A satellite sends its pictures to the ground in S-band from a round antenna on its Earth side. This part is the reflector behind the crossed feed.

Datum: the antenna's axis, on the panel's outer face.

- The panel is a 1 mm sheet with three M3 threads on a 40 mm radius, 120 degrees apart.
- The feed is an 8 mm post on the axis. It passes through the reflector and the panel and is clamped behind; its cross stands 70 mm above the reflector's floor.
- Neighbouring sensors, their leads and the panel's edge leave a circle of 248 mm.
- Conducting all over, open toward Earth.
- Launch at 10 g, then vacuum and full sun.
- Two a year, with no press tools.

A round, open dish in small numbers is a spinning job: one turned mandrel serves for all of them. I take 1.2 mm 5052, which forms well and gives a conducting cup of about 0.2 kg.

The cup is 228 mm across its mouth and 42 mm high, inside the 248 mm circle with 10 mm to spare all round. The wall slopes 6 degrees outward, so the finished cup comes off its mandrel without a split tool. The floor meets the wall in a 5 mm inside radius, which the sheet follows without thinning sharply.

The floor is flat, so it lies fully on the panel. It has an 8.5 mm hole for the post, and three 3.4 mm holes for M3 screws on the 40 mm radius. The wall needs no rim flange at this size. The radiation pattern with the feed in place has still to be measured.

The part in CadQuery (millimetres):

```python
"""Antenna cup."""

import math
import cadquery as cq

CLEAR = {3: 3.4, 4: 4.5, 5: 5.5, 6: 6.6}  # clearance holes


def sin(angle):
    return math.sin(math.radians(angle))


def cos(angle):
    return math.cos(math.radians(angle))


def tan(angle):
    return math.tan(math.radians(angle))


CUP_D, CUP_H, CUP_T, CUP_DRAFT = 228, 42, 1.2, 6  # round antenna


def spun(radius, height, slope, t, corner_r):
    """A flat-bottomed cone of sheet, radius at its mouth, its wall slope degrees off the axis."""
    foot, mitre = radius - height * tan(slope), t * tan((90 - slope) / 2)
    mouth = [(radius, height), (radius - t * cos(slope), height + t * sin(slope))]
    return (
        cq.Workplane("XZ")
        .polyline([(0, 0), (foot, 0), *mouth, (foot - mitre, t), (0, t)])
        .close()
        .revolve(360, (0, 0, 0), (0, 1, 0))
        .faces("+Z").edges().fillet(corner_r)
        .faces("-Z").edges().fillet(corner_r + t)
    )


result = (
    spun(CUP_D / 2, CUP_H, CUP_DRAFT, CUP_T, 5)
    .faces("+Z").workplane(origin=(0, 0, 0))
    .hole(8.5)
    .polarArray(40, 90, 360, 3)
    .hole(CLEAR[3])
)
```
